- Job: take the blows of a shock absorber's button, so that the aluminium end cover behind it isn't worn hollow.
- Button: hardened, 8.5 mm across, arriving at up to 0.34 m/s and pushing with up to 4.7 kN, 800 times an hour.
- Seat: in the inner face of a cover 15 mm thick. The pad's face must lie level with that face, centred on the button.
- Neighbour: a threaded air port, 13.2 mm across, goes through the cover. At the nearest, its centre is 13.3 mm from the pad's.
- The pad sits in a chamber at up to 8 bar and must never come loose.
- Needed: 1,200 a year.

The button must land wholly on hard metal, and the port limits how far the pad can spread. At 10 mm it reaches 0.75 mm past the button all round and leaves 13.3 − 6.6 − 5 = 1.7 mm of cover to the port.

Behind the pad, the aluminium sees 4700 N over the 64 mm2 inside the chamfer, or 73 MPa, which is well within what it bears. The thickness is 6 mm, so 9 mm of the cover remains.

O1 tool steel hardens through in so small a piece. The pad is turned from bar, hardened to 58 HRC and ground on its rim and both faces. It is 0.03 mm over size and pressed in, with a chamfer on the inner end to start it straight.

The part in CadQuery (millimetres):

```python
"""Strike pad."""

import cadquery as cq

LEAD = 0.5  # lead-in chamfer on the pad's inner end
PAD_D, PAD_T, PAD_GRIP = 10, 6, 0.03  # strike pads

r = (PAD_D + PAD_GRIP) / 2
pad = cq.Workplane("XY").circle(r).extrude(PAD_T).faces(">Z").chamfer(LEAD)

result = pad
```
